The right pedal of a rehabilitation trainer needs its axle, 800 a year.

All distances run outward from the crank's outer face.
- The crank is 12.7 thick and tapped right through, 9/16-20, right-hand.
- The pedal's boss spans 1 to 37, with a 26 bore at its outer end. Nothing may stand out of it, since the user's foot is there.
- Two drawn-cup needle bearings for a 20 mm shaft sit at 2.6 to 12.6 and 20.9 to 30.9. They have no inner rings.
- Two bronze thrust rings, bore 20.2, sit at 0.1 to 2.6, facing the crank, and at 30.9 to 33.4; the axle must keep the pedal on, with 0.1 play at each ring.

A person may stand on the pedal: 1,000 N, 96 from the crank. Normal running is 60 rpm with a 15 kg leg.

Needles run straight on this pin, so its 20 mm journal must be hard while the core stays tough. I turn it from 16MnCr5, case-harden it with the thread and its relief groove masked, since a hard case would make them brittle, and grind the journal.

The journal is 33.5 mm long, which gives the outer thrust ring its 0.1 mm. A head 25 mm across and 3 mm thick then holds the pedal on; it passes the 26 mm bore and ends 0.5 mm below the boss's face. A 6 mm hexagon socket in the head lets the pin be tightened through the pedal.

The step from journal to thread seats on the crank. A relief groove of 12.6 mm, sunk in the crank, lets it seat fully. This is the weakest section: if the shoulder took no share, 1,000 N × 98 mm would give about 500 MPa, under the core's yield of about 600. The thread stops 0.2 mm short of the crank's inner face.

The part in build123d (millimetres):

```python
"""Pedal pin right. Z runs outward; the crank's outer face lies at z = 51.7."""

import math
from functools import cache
from build123d import *

T13 = 12.7
BEARINGS = {6000: (10, 26, 8), 6001: (12, 28, 8), 6002: (15, 32, 9), 6003: (17, 35, 10), 6004: (20, 42, 12), "HK 2010": (20, 26, 10)}
SEAT = 0.01  # taken off the journal, which runs in the needles: 19.99 lies within h6
CRANK_Z = 55
CRANK_OUT = CRANK_Z + T13
PEDAL_THREAD = 14.29
PEDAL_RELIEF = (12.6, 2)
PEDAL_Z = 16  # z = 0 lies this far out from the trainer's middle
CRANK_FACE = CRANK_OUT - PEDAL_Z
PEDAL_BEARING = "HK 2010"
PIN_HEAD_D = 25
PIN_HEAD_T = 3
PIN_SUNK = 0.5
PEDAL_BOSS_L = 36
PEDAL_BOSS_Z = CRANK_FACE + 1


def chained(turns, closed):
    """Arcs (start, middle, end) and sharp corners, with straight lines from each to the next."""
    edges = []
    for i, (start, middle, end) in enumerate(turns):
        if (end - start).length > 1e-6:
            edges.append(Edge.make_three_point_arc(start, middle, end))
        if closed or i < len(turns) - 1:
            edges.append(Edge.make_line(end, turns[(i + 1) % len(turns)][0]))
    return edges


def path(*corners, closed=False):
    """Edges through corners (x, y), rounded where a radius is given: (x, y, radius)."""
    points, turns = [Vector(c[0], c[1]) for c in corners], []
    for i, (corner, p) in enumerate(zip(corners, points)):
        if len(corner) == 2:
            turns.append((p, p, p))
            continue
        a, b = (points[i - 1] - p).normalized(), (points[(i + 1) % len(points)] - p).normalized()
        half = math.acos(a.dot(b)) / 2
        run = corner[2] / math.tan(half)
        turns.append((p + a * run, p + (a + b).normalized() * corner[2] * (1 / math.sin(half) - 1), p + b * run))
    return chained(turns, closed)


def filled(edges):
    face = Face(Wire(edges))
    return face if face.normal_at().Z > 0 else -face


def outline(*corners):
    return filled(path(*corners, closed=True))


def section(start, outside, inside=(), edge=0.5):
    """Half the section of a turned piece, from start along Z. Steps are (diameter, up to z); a step may also be a list of points (r, z). Outer corners are chamfered."""
    sides = []
    for steps in (outside, inside or [(0, outside[-1][1])]):
        z, points = start, []
        for step in steps:
            points += step if isinstance(step, list) else [(step[0] / 2, z), (step[0] / 2, step[1])]
            z = points[-1][1]
        sides.append(points)
    ring = [Vector(*p) for p in sides[0] + sides[1][::-1]]
    ring, corners = [p for p, q in zip(ring, ring[1:] + ring[:1]) if (p - q).length > 1e-9], []
    for a, p, b in zip(ring[-1:] + ring, ring, ring[1:] + ring[:1]):
        before, after = (p - a).normalized(), (b - p).normalized()
        if p.X > 0 and before.cross(after).Z > 0.999 and min((p - a).length, (b - p).length) > 2.05 * edge > 0:
            corners += [p - before * edge, p + after * edge]
        elif abs(before.cross(after).Z) > 1e-9:
            corners.append(p)
    return Plane.XZ * outline(*[(p.X, p.Y) for p in corners])


PIN_TOP = PEDAL_BOSS_Z + PEDAL_BOSS_L - PIN_SUNK
PIN_HEAD = PIN_TOP - PIN_HEAD_T
PIN_THREAD_Z, PIN_SOCKET = (CRANK_FACE - T13 + 0.2, CRANK_FACE - PEDAL_RELIEF[1]), (6, 5)


def pedal_pin_section():
    d, top = BEARINGS[PEDAL_BEARING][0] - SEAT, PIN_TOP
    outside = [(PEDAL_THREAD, PIN_THREAD_Z[1]), (PEDAL_RELIEF[0], CRANK_FACE), (d, PIN_HEAD), (PIN_HEAD_D, top)]
    return section(PIN_THREAD_Z[0], outside, [(0, top - 9.3), [(0, top - 9.3), (3, top - 7.5), (3, top)]], edge=0.3)


def pedal_pin():
    """Its shoulder is tightened on the crank; the needles run on its journal, and its head lies sunk in the boss."""
    with BuildPart() as pin:
        revolve(pedal_pin_section(), Axis.Z)
        with BuildSketch(Plane.XY.offset(PIN_TOP)):
            RegularPolygon(PIN_SOCKET[0] / 2 + 0.02, 6, major_radius=False)
        extrude(amount=-PIN_SOCKET[1], mode=Mode.SUBTRACT)
    return pin.part


@cache
def make_pedal_pin_right():
    return pedal_pin()


result = make_pedal_pin_right()
```
